- Job: closes the rear of a servo motor over its encoder and lets the signal cable out. It comes off for service.
- Datum: motor mounting face, z rearward, mm.
- Rear shield: flat seat at z = 356, 124 outside; a 115 spigot with a 2 mm O-ring runs on to z = 363.5. M4 threads start there on a 51 radius, at 60°, 180° and 300°.
- Inside: encoder, 58 across, and shaft end reach z = 384; a wire loop needs a 43 radius to z = 379.
- Signal receptacle: M20 × 1 thread, 7 long, under a 25 flange. Its axis lies at z = 374, leans 20° from vertical toward −x and passes 19 from the shaft's axis on that side; its seat is 77 out along it.
- Guard behind at z = 440.
- Coolant spray, IP65.
- Yearly need: 3,000.

A cup with a side boss is a casting's shape: A356 from a metal die, with the rim, boss face, thread and screw holes machined, then painted.

The cup runs from z = 356 to 391. Its end wall is 4 mm thick, which leaves 3 mm behind the encoder. The sides carry 1.5° of draft, and the rim is bored 115 for the O-ring, with a lead-in so the ring is not cut.

Three pillars grow from the end wall and merge into the side wall, and the M4 screws pass through them. They stop 1 mm short of the shield's bosses, so the rim always seats first. That gap opens the screw holes to the room, so each screw takes a nylon sealing washer under its head to keep the coolant out.

The receptacle's boss is 25 across at its face, to match the flange, and fairs into the cup. The thread is cut 9 mm deep for the 7 mm tail, and a 19 mm hole carries on into the room for the wires.

An O-ring holds a cover tight after the screws are out, so two notches in the rim, 10 wide and 1.5 high, take a screwdriver.

The part in FreeCAD (millimetres):

```python
"""Feedback cover."""

import math
import FreeCAD as App
import Part
from FreeCAD import Vector

DRAFT = 1.5
SEAM = 356
DRUM_END = 363.5
COVER_SEAT_D = 115
COVER_SCREW_R = 51
COVER_SCREW_ANGLES = (60, 180, 300)
COVER_R, COVER_END, COVER_EDGE = 61.5, 391, 3
COVER_WALL, COVER_ROOM_R, COVER_PILLAR_R = 4, 56.3, 5.5
PRY_ANGLES, PRY_W, PRY_H = (45, 225), 10, 1.5  # notches for a screwdriver in the rim
SIGNAL_AT, SIGNAL_LEAN, SIGNAL_OFFSET, SIGNAL_PAD, SIGNAL_BOSS_R = 374, 20, 19, 77, 12.5
FAIRING_ANGLE, FAIRING_FOOT, FAIRING_TOP, FAIRING_WIDE, FAIRING_LONG = 35, 45, 73, 40, 14
SIGNAL_THREAD = 20
SIGNAL_TAIL = 7

Z = Vector(0, 0, 1)


def polar(radius, *angles):
    return [(radius * math.cos(math.radians(a)), radius * math.sin(math.radians(a))) for a in angles]


def lean(height, angle=DRAFT):
    return height * math.tan(math.radians(angle))


def polygon_face(*points):
    return Part.Face(Part.makePolygon([*points, points[0]]))


def turned(*corners):
    """A body of revolution about z through corners (r, z)."""
    return polygon_face(*[Vector(r, 0, z) for r, z in corners]).revolve(Vector(), Z, 360)


def round_top(body, radius):
    top = max(body.Faces, key=lambda face: face.CenterOfMass.z)
    return body.makeFillet(radius, top.Edges)


def side_plane(angle):
    """A plane along the z axis with its origin at the signal's z: level at 0 degrees (y is up), and turned about z."""
    return App.Placement(Vector(0, 0, SIGNAL_AT), App.Rotation(angle, 0, -90))


SIGNAL_PLANE = side_plane(SIGNAL_LEAN)
SIGNAL_DIR = SIGNAL_PLANE.Rotation.multVec(Z)
FAIRING_PLANE = side_plane(FAIRING_ANGLE)
COVER_BORE = [(COVER_SEAT_D / 2 + 1, SEAM), (COVER_SEAT_D / 2, SEAM + 2.2), (COVER_SEAT_D / 2, DRUM_END + 0.5), (COVER_ROOM_R, DRUM_END + 0.5)]
COVER_ROOM = [(COVER_ROOM_R - lean(COVER_END - COVER_WALL - DRUM_END), COVER_END - COVER_WALL), (0, COVER_END - COVER_WALL)]


def cover_body():
    """The cup's outside with the faired boss."""
    cup = turned((0, SEAM), (COVER_R, SEAM), (COVER_R - lean(COVER_END - SEAM), COVER_END), (0, COVER_END))
    cup = round_top(cup, COVER_EDGE)
    foot = Part.Ellipse(Vector(0, 0, FAIRING_FOOT), FAIRING_WIDE, FAIRING_LONG).toShape()
    top = Part.makeCircle(SIGNAL_BOSS_R - 0.5, Vector(0, 0, FAIRING_TOP))
    fairing = Part.makeLoft([Part.Wire(foot), Part.Wire(top)], True)
    fairing.Placement = FAIRING_PLANE
    boss = Part.makeCone(
        SIGNAL_BOSS_R + lean(SIGNAL_PAD - FAIRING_FOOT),
        SIGNAL_BOSS_R,
        SIGNAL_PAD - FAIRING_FOOT,
        SIGNAL_PLANE.multVec(Vector(-SIGNAL_OFFSET, 0, FAIRING_FOOT)),
        SIGNAL_DIR,
    )
    return cup.fuse(fairing).fuse(boss)


def cover_pillar():
    r, wall = COVER_PILLAR_R, COVER_R - 2.5 - COVER_SCREW_R
    top, end = COVER_END - COVER_WALL + 1, DRUM_END + 1
    r_end = r - lean(top - end)
    # the drafted web runs into the cup's wall
    web = polygon_face(
        Vector(-1, -r, top), Vector(-1, r, top), Vector(-1, r_end, end), Vector(-1, -r_end, end)
    ).extrude(Vector(wall + 1, 0, 0))
    # the nose towards the axis, with a rounded corner on each side
    section = polygon_face(
        Vector(-1, -1, top), Vector(-r, -1, top), Vector(-r_end, -1, end), Vector(-1, -1, end)
    )
    nose = section.extrude(Vector(0, 2, 0))
    corner = section.revolve(Vector(-1, -1, 0), Z, 90)
    other_corner = corner.mirror(Vector(), Vector(0, 1, 0))
    pillar = web.multiFuse([nose, corner, other_corner]).removeSplitter()
    return pillar.translated(Vector(COVER_SCREW_R, 0, 0))


def pry_notches():
    notch = Part.makeBox(2 * COVER_WALL, PRY_W, PRY_H, Vector(COVER_R - 2 - COVER_WALL, -PRY_W / 2, SEAM))
    return [notch.rotated(Vector(), Z, angle) for angle in PRY_ANGLES]


# turned half round, so that the seam of its faces lies behind a pillar
room = round_top(turned((0, SEAM), *COVER_BORE, *COVER_ROOM), 2).rotated(Vector(), Z, 180)
cover = cover_body().cut(room)
for angle in COVER_SCREW_ANGLES:
    cover = cover.fuse(cover_pillar().rotated(Vector(), Z, angle))
for notch in pry_notches():
    cover = cover.cut(notch)

signal = SIGNAL_PLANE.multVec(Vector(-SIGNAL_OFFSET, 0, SIGNAL_PAD))
cover = cover.cut(Part.makeCylinder(SIGNAL_THREAD / 2, SIGNAL_TAIL + 2, signal, -SIGNAL_DIR))
cover = cover.cut(Part.makeCylinder(SIGNAL_THREAD / 2 - 0.5, 32, signal, -SIGNAL_DIR))
for x, y in polar(COVER_SCREW_R, *COVER_SCREW_ANGLES):
    cover = cover.cut(Part.makeCylinder(2.25, COVER_END - DRUM_END, Vector(x, y, DRUM_END)))

result = cover
Part.show(result)
```
